This part joins a folding leg to the top of the right upright of a sheet stand, and holds the threads for the height clamp. The datum is the upright's axis and its top end.

- Upright: 30 mm square steel tube. A guide's 30 mm square flange, 2 mm thick, sits on its top and should be shrouded.
- Leg: 30 mm square tube on an M8 bolt, 37 mm behind the axis and 39 below the top. The bolt clamps a 31 mm long bush inside the leg, which must swing freely from along the upright to 35 degrees open.
- Hinge load: 2.7 kN rearward.
- Front: an M8 clamp stud on the centreline, 32 below the top.
- Left side: an M8 pin 1 behind the axis and 23 below, and an M4 screw 9 behind and 7 below.
- The M8 threads come from weld nuts with 22.5 mm flanges.
- Outdoor use; 4,000 a year.

One folded channel can wrap the upright's front and sides and run on rearward as the hinge's two cheeks. I make it from 2 mm mild steel, laser cut and bent to an inside radius of 2 mm, then welded on and powder coated.

The cheeks are 31.4 mm apart inside. That leaves 0.7 mm each side of the leg for coat and welding error, and the bolt draws them in 0.4 mm onto the bush, not onto the tube.

The channel is 70 mm high and stands 2 mm above the upright, round the guide's flange. Its rear edge slopes at 35 degrees, parallel to the open leg, from 21 mm behind the axis at the top to 66 at the rounded lower corner. About 6 mm of metal remains between hinge hole and edge.

Bearing at the bolt is 2,700/(2 x 2 x 8) = 84 MPa. The two M8 positions have 9 mm clearance holes under their nuts; the M4 thread is cut in the left cheek.

The model, in CadQuery:

```python
"""Hinge bracket.

x runs to the right, y rearward and z up. The origin is on the upright's axis, at the
bracket's lower edge, 68 mm below the upright's top end. BRACKET_TOP, KNOB_W, HINGE_W, PIN_W
and the second figure of KEEPER_AT are heights above a level 528 mm below that top end.
"""

from math import radians, tan
import cadquery as cq

TUBE = 30
BRACKET_TOP = 530
KNOB_W, KNOB_HOLE = 496, 9
BOLT_HOLE = 8.3  # M8, with room for the coat
BRACKET_T, BRACKET_H, BRACKET_R = 2, 70, 4
BRACKET_PLAY = 0.7
BRACKET_TOP_V = 21  # the cheeks' rear edge starts here and follows the open leg
OPEN = 35
HINGE_V, HINGE_W = 37, 489
RISER_V = 1
KEEPER_AT = (9, 521)
KEEPER_D = 4
PIN_W = 505
BRACKET_W = BRACKET_TOP - BRACKET_H
BRACKET_IN = TUBE / 2 + BRACKET_PLAY
BRACKET_OUT = BRACKET_IN + BRACKET_T
BRACKET_FRONT = -TUBE / 2 - BRACKET_T
BRACKET_BOTTOM_V = BRACKET_TOP_V + BRACKET_H * tan(radians(OPEN))
HINGE = (HINGE_V, HINGE_W - BRACKET_W)


def block(half_width, front, radius):
    """An upright block from the front to the cheeks' rear end, with its front corners rounded."""
    return (
        cq.Workplane("XY", origin=(0, front, 0))
        .box(2 * half_width, BRACKET_BOTTOM_V - front, BRACKET_H, centered=(True, False, False))
        .edges("|Z and <Y")
        .fillet(radius)
    )


# the inside radius of the bends is one thickness
channel = block(BRACKET_OUT, BRACKET_FRONT, 2 * BRACKET_T).cut(
    block(BRACKET_IN, BRACKET_FRONT + BRACKET_T, BRACKET_T)
)

cheek = (
    cq.Workplane("YZ")
    .polyline([
        (BRACKET_FRONT, 0),
        (BRACKET_BOTTOM_V, 0),
        (BRACKET_TOP_V, BRACKET_H),
        (BRACKET_FRONT, BRACKET_H),
    ])
    .close()
    .extrude(BRACKET_OUT, both=True)
    .edges("|X")
    .edges("not <Y")
    .fillet(BRACKET_R)
)
bolt = cq.Workplane("YZ").moveTo(*HINGE).circle(BOLT_HOLE / 2).extrude(BRACKET_OUT, both=True)
knob = cq.Workplane("XZ").moveTo(0, KNOB_W - BRACKET_W).circle(KNOB_HOLE / 2).extrude(-BRACKET_FRONT)

bracket = channel.intersect(cheek).cut(bolt).cut(knob)
for (v, w), diameter in (((RISER_V, PIN_W), KNOB_HOLE), (KEEPER_AT, KEEPER_D)):  # in the left cheek
    bracket = bracket.cut(
        cq.Workplane("YZ", origin=(-BRACKET_IN, 0, 0))
        .moveTo(v, w - BRACKET_W)
        .circle(diameter / 2)
        .extrude(-BRACKET_T)
    )

result = bracket
```
